The battery of a lab robot slides out of its tail on a steel drawer. This visible part closes the tail and travels with the drawer. The datum is the foot of the drawer's rear lip, on its outer face, level with the drawer's underside.
- The lip is 266 wide and 48 high and leans 6 degrees forward. It has M4 threads 100 to each side of the middle, 18 and 40 up the slope.
- The battery is 300 wide; its top is 85.5 up, with 3 mm chamfers all round, and its rear face 31.5 ahead.
- The robot's shell has an opening up to 325 wide. Its front edge lies 80.5 ahead in the middle and 87.5 at the sides, and leaves 93 of height beneath. No gap may show there.
- It bears knocks from feet and hands, no other load.
- Painted to match the shell; 100 a year.

A hood open to the front and below covers the battery and slides in under the shell's edge. At 100 a year an injection mould wouldn't pay, so it is vacuum formed from ABS, 2.5 mm thick, then trimmed, drilled and painted.

Forming asks for draft and radii. The sides lean in by 3 degrees and the back follows the lip's 6, so it lies flat where the four M4 screws clamp it. Upright corners have 20 mm radii and the top edge 8. The form runs on past the front and lower edges, which are trimmed off.

Outside, the foot is 320 wide, which leaves about 2 mm a side in the opening. The top is 90 up: 2 mm over the battery inside and 3 under the shell. Despite the lean, the sides still clear the battery by 3 mm at its top. The hood runs 97 forward of the lip's foot, so it reaches 9 to 16 mm under the shell and no gap shows.

The part in CadQuery (millimetres):

```python
"""Drawer cover. The brief's datum lies at y = 302, z = 120; y points to the rear and z up."""

import math
import cadquery as cq

CHASSIS_Z = 114
CHASSIS_T = 6
DRAWER_BACK = 302
DRAWER_LIP = 48
DRAWER_LEAN = 6
TAIL_X, TAIL_FRONT, TAIL_TOP, TAIL_R, TAIL_EDGE_R, TAIL_DRAFT = 160, 205, 210, 20, 8, 3  # the drawer's cover
FLOOR_Z = CHASSIS_Z + CHASSIS_T
WALL = 2.5
SIDES = (1, -1)
CLEARANCE = 4.5  # M4 button screws


def tail_body(wall=0.0):
    """The drawer's cover as one solid, or the room inside it; both run on past its front and lower edges."""
    lean, draft = math.radians(DRAWER_LEAN), math.radians(TAIL_DRAFT)
    wall_y, wall_x = wall / math.cos(lean), wall / math.cos(draft)
    ry, rx = TAIL_R - wall_y, TAIL_R - wall_x
    wires = []
    for z in (FLOOR_Z - 10, TAIL_TOP - wall):
        up = z - FLOOR_Z
        side = TAIL_X - up * math.tan(draft) - wall_x
        back = DRAWER_BACK + WALL / math.cos(lean) - up * math.tan(lean) - wall_y
        front = TAIL_FRONT - 30 + up * math.tan(lean) + wall_y
        wires.append(
            cq.Workplane("XY", origin=(0, 0, z))
            .moveTo(-side + ry, front)
            .lineTo(side - rx, front)
            .tangentArcPoint((rx, rx))
            .lineTo(side, back - ry)
            .tangentArcPoint((-ry, ry))
            .lineTo(-side + rx, back)
            .tangentArcPoint((-rx, -rx))
            .lineTo(-side, front + ry)
            .tangentArcPoint((ry, -ry))
            .close()
            .val()
        )
    body = cq.Workplane(obj=cq.Solid.makeLoft(wires))
    return body.faces(">Z").edges().fillet(TAIL_EDGE_R - wall)


lean = math.radians(DRAWER_LEAN)
TAIL_FACE = cq.Plane(
    origin=(0, DRAWER_BACK, FLOOR_Z),
    xDir=(1, 0, 0),
    normal=(0, math.cos(lean), math.sin(lean)),
)
TAIL_SCREWS = [(100 * s, -up) for s in SIDES for up in (18, DRAWER_LIP - 8)]

extent = cq.Workplane("XY", origin=(0, TAIL_FRONT, FLOOR_Z + 0.5)).box(
    400, 400 - TAIL_FRONT, TAIL_TOP + 1 - (FLOOR_Z + 0.5), centered=(True, False, False)
)

# Clearance holes
holes = (
    cq.Workplane(TAIL_FACE)
    .pushPoints(TAIL_SCREWS)
    .circle(CLEARANCE / 2)
    .extrude(2 * WALL, both=True)
)

result = tail_body().cut(tail_body(WALL)).intersect(extent).cut(holes)
```
